- Covers the open hub of a toy car's wheel, on its outer side. The car has right- and left-handed wheels, and a child must tell them apart at a glance.
- Heights are from the ledge in the wheel on which this piece rests. The ledge runs from 20.4 to 22.05 mm radius.
- The bore above it opens from 44.1 mm diameter to 44.4 mm at 7.7 mm height. The wheel's outer face is at 9.7 mm.
- Three windows in the bore, at 60°, 180° and 300°, each 5.5 mm wide. Their upper edge is at 1.7 mm.
- A key at 30°, 1.3 mm wide and 5.5 mm high, stands 1.1 mm into the bore. On left-handed wheels it is at -30°.
- It carries no load, but must stay in when the car falls 0.75 m.
- Fitted once, by hand, from outside. 20,000 a year.

The windows are there to be caught, so the cap holds itself without screws. It is black ABS from a two-part mould.

The cap is 44 mm across and 8 mm high, which keeps its face 1.7 mm inside the wheel's. Slits 1 mm wide cut three tabs, 5 mm wide, out of the 1.1 mm skirt. Each carries a bead of 22.5 mm radius with a long lead-in below and a square catch above. A tab bends about 0.42 mm over 5 mm: 1.5 x 1.1 x 0.42/5² = 2.8% strain, acceptable for a single fit.

A 1.5 mm keyway turns the tabs to the windows. In a left-handed wheel the key would turn them 60° away, so the wrong cap doesn't latch.

The face is dished by 3 mm and has five swept spokes, whose direction shows the wheel's hand. The sunk areas between them are up to 2 mm deep, with about 1.1 mm of plastic left behind the deepest.

CAD program (CadQuery, mm):

```python
"""Right-hand cap. z points out of the wheel; z = 0 is the top of the cap's rim, 8 mm above the wheel's ledge."""

import math
import cadquery as cq

PITCH = 8
DRAFT = 1
CAP_R = 22
CAP_RIM = 1.6
CAP_H, CAP_SKIRT, CAP_TABS, CAP_TAB, CAP_SLIT = 8, 1.1, 3, 5, 1  # the skirt is slit into spring tabs
BEAD_R = 22.5
BEAD_Z = 1.4
BEAD_TOP = 0.2
CAP_KEY = 1.3
CAP_KEY_ANGLE = 30
CAP_RING_R, CAP_DISH, CAP_HUB, CAP_EYE, CAP_SPOKES, CAP_DIMPLES = 18.5, 3, 8, 4.8, 5, 15
CAP_T, CAP_RELIEF = 1.1, 2
CAP_WINDOW = [(-0.3, 5.9), (13, 9.9), (9.2, 13.8), (2.5, 16.2)]
CAP_GROOVE = [(3.2, 4.2), (15, 3.7), (16.4, 6.2), (13.8, 8.8), (3.2, 5.3)]


def turned(profile):
    """A solid of revolution about z from its (radius, height) corners."""
    return cq.Workplane("XZ").polyline(profile).close().revolve(360, (0, 0, 0), (0, 1, 0))


def slit(width, y, angle):
    """The room of one slit through the skirt, wider towards the bottom."""
    length, growth = 3 * CAP_SKIRT, 2 * CAP_H * math.tan(math.radians(DRAFT))
    return (
        cq.Workplane("XY", origin=(CAP_R - CAP_SKIRT / 2, y, -CAP_RIM))
        .rect(length, width)
        .workplane(offset=-CAP_H)
        .rect(length + growth, width + growth)
        .loft()
        .rotate((0, 0, 0), (0, 0, 1), angle)
    )


def cap_slits():
    """The room of the slits beside the cap's tabs, and of the keyway."""
    slits = slit(CAP_KEY + 0.2, 0, CAP_KEY_ANGLE)
    for i in range(CAP_TABS):
        for side in (-1, 1):
            slits = slits.union(slit(CAP_SLIT, side * (CAP_TAB + CAP_SLIT) / 2, 180 + i * 360 / CAP_TABS))
    return slits


def make_right_hand_cap():
    def dish(drop):
        """All above the dished face, lowered by drop."""
        return turned([(0, -CAP_DISH - drop), (CAP_HUB / 2, -CAP_DISH - drop), (CAP_RING_R, -0.6 - drop), (CAP_RING_R, 1), (0, 1)])

    under = CAP_RELIEF + CAP_T
    # the beads: a long lead-in below and a square catch above
    beads = turned([(CAP_R - 0.5, -1.1), (CAP_R - 0.05, -1.1), (BEAD_R, -BEAD_TOP), (BEAD_R, BEAD_TOP), (CAP_R - 0.5, BEAD_TOP)])
    beads = beads.translate((0, 0, BEAD_Z - CAP_H)).intersect(
        cq.Workplane("XY").polarArray(CAP_R, 180, 360, CAP_TABS).box(PITCH, CAP_TAB + CAP_SLIT, 2 * CAP_H)
    )
    cap = (
        turned([(0, -CAP_DISH - under), (CAP_HUB / 2, -CAP_DISH - under), (CAP_RING_R - 1, -0.7 - under), (CAP_RING_R, -CAP_RIM),
                (CAP_R - CAP_SKIRT - 0.15, -CAP_RIM), (CAP_R - CAP_SKIRT, -CAP_H), (CAP_R - 0.2, -CAP_H), (CAP_R, 0.2 - CAP_H),
                (CAP_R, BEAD_Z - CAP_H), (CAP_R - 0.07, -0.3), (CAP_R - 0.3, 0), (0, 0)])
        .union(beads)
        .cut(cap_slits())
        .cut(dish(0))
    )
    for outline, deep in ((CAP_WINDOW, CAP_RELIEF), (CAP_GROOVE, CAP_RELIEF * 0.6)):
        sunk = (
            cq.Workplane("XY")
            .polyline(outline)
            .close()
            .extrude(-PITCH)
            .edges("|Z")
            .fillet(0.5)
            .intersect(dish(deep))
        )
        for i in range(CAP_SPOKES):
            cap = cap.cut(sunk.rotate((0, 0, 0), (0, 0, 1), i * 360 / CAP_SPOKES))

    hub = turned([(0, -CAP_DISH), (CAP_HUB / 2, -CAP_DISH), (CAP_HUB / 2 - 0.8, 0.8 - CAP_DISH), (0, 0.8 - CAP_DISH)])
    eye = cq.Workplane("XY", origin=(0, 0, -CAP_DISH - CAP_RELIEF)).circle(CAP_EYE / 2).extrude(CAP_DISH)
    dimples = cq.Workplane("XY").polarArray((CAP_R + CAP_RING_R) / 2, 0, 360, CAP_DIMPLES).circle(0.5).extrude(-0.4)
    return cap.union(hub).cut(eye).cut(dimples)


result = make_right_hand_cap()
```
